- Carries a disc-shaped load on a body frame, one on the chest and one on the back.
- Datum: the outer face of a 4 mm cross plate; the peg stands out from it.
- The cross plate has a 9 mm hole for an M8 screw from behind.
- Frame tubes to each side, 92 mm from the peg's axis, stand 20 mm out from the datum.
- Load: a barbell plate with a 29 mm bore, made for 28 mm bars. Its hub is 40 mm thick, and its rim stands 5 mm further out on each face and crosses the tubes.
- A loose keeper disc is held on the outer end by an M8 thumb screw and must clamp the hub.
- Rated for 30 kg, 370 N in a step.
- Rain and spray.
- 40 a year.

Every surface here is round about one axis, so the peg is turned from bar. 7075-T6 keeps it light and gives strong M8 threads.

A base 40 mm across and 27 mm long sets the hub's distance. The rim comes 5 mm nearer than the hub, at 22 mm, and so clears the tubes by 2 mm. The middle of the load then stands 47 mm out: 370 N x 47 mm = 17 N m. On the base's 20 mm radius this pulls the one M8 screw with about 0.9 kN, far below its preload.

The spigot is 28 mm, as for a standard bar, with a 1 mm chamfer to find the bore. It is 39.5 mm long, half a millimetre less than the hub, so that the keeper presses on the load and not on the peg. Both ends are tapped M8, 18.5 mm deep.

The model, in CadQuery:

```python
"""Weight peg."""

import math
import cadquery as cq

PITCH = {2: 0.4, 3: 0.5, 4: 0.7, 5: 0.8, 6: 1, 8: 1.25}
DRILL_POINT = 118
LEAD = 0.5
IRON_T = 40
PEG_D = 28
PEG_BASE = 40
PEG_STAND = 27
PEG_TAP = 18.5


def blind(d, depth, pilot, further):
    """Blind holes whose pilot drill goes on past the tap or the reamer."""
    tip = pilot / 2 / math.tan(math.radians(DRILL_POINT / 2))
    return (
        cq.Workplane("XZ")
        .polyline([
            (0, 0),
            (d / 2, 0),
            (d / 2, depth),
            (pilot / 2, depth),
            (pilot / 2, depth + further),
            (0, depth + further + tip),
        ])
        .close()
        .revolve(360, (0, 0, 0), (0, 1, 0))
    )


def tap_drill(m):
    return round(m - PITCH[m] + 0.01, 1)


def tapped(m, depth):
    return blind(m, depth, tap_drill(m), 3 * PITCH[m])


PEG_TOP = PEG_STAND + IRON_T - LEAD

hole = tapped(8, PEG_TAP)

result = (
    cq.Workplane("XY")
    .circle(PEG_BASE / 2)
    .extrude(PEG_STAND)
    .faces("<Z or >Z")
    .edges()
    .chamfer(LEAD)
    .faces(">Z")
    .workplane(origin=(0, 0, PEG_STAND))
    .circle(PEG_D / 2)
    .extrude(PEG_TOP - PEG_STAND)
    .faces(">Z")
    .edges()
    .chamfer(1)
    .cut(hole)
    .cut(hole.mirror("XY").translate((0, 0, PEG_TOP)))
)
```
